- See-through panel in a press guard; it has to stop a broken piece of tooling thrown at it.
- Opening between the bars: 300 wide, 960 high.
- The bars on all four sides have a slot 8.3 wide and 12.2 deep facing the opening.
- It goes in from above, before the top bar is fitted, and must come out the same way with no other tools.
- Indoors; the temperature can rise 20 K above that at assembly.
- 24 a year.

A thrown fragment rules out glass and acrylic, which crack; polycarbonate dents and holds. Sheet of 8 mm fills the 8.3 mm slot, so it needs no gasket or bead.

I let each edge reach 11.5 mm into its slot, to hold the pane when it bows under a blow. That makes the sheet 323 × 983 mm and leaves 0.7 mm at each edge, 1.4 mm over the height. A rise of 20 K lengthens it by 983 × 65 × 10⁻⁶ × 20 = 1.3 mm, which just fits even before the frame's own growth helps.

There are no holes: the slots hold it on all four sides, and a hole would only be a place for cracks to start. It is a plain rectangle, routed from sheet.

The model, in FreeCAD:

```python
"""Last upper pane."""

import FreeCAD as App
import Part
from FreeCAD import Vector

P = 40
PANE_T, PANE_IN = 8, 11.5  # panes fill the slot
GUARD_H, BACK_Y = 2300, 810  # the walls' middle planes
MID_Z, TOP_Z = 1280, GUARD_H - P / 2  # the rails' middles
OUTER_POST_Y = 470
LAST_BAY = BACK_Y - OUTER_POST_Y - P
UPPER = TOP_Z - MID_Z - P

width, height = LAST_BAY + 2 * PANE_IN, UPPER + 2 * PANE_IN
sheet = Part.makeBox(width, height, PANE_T, Vector(-width / 2, -height / 2, -PANE_T / 2))

result = sheet
Part.show(result)
```
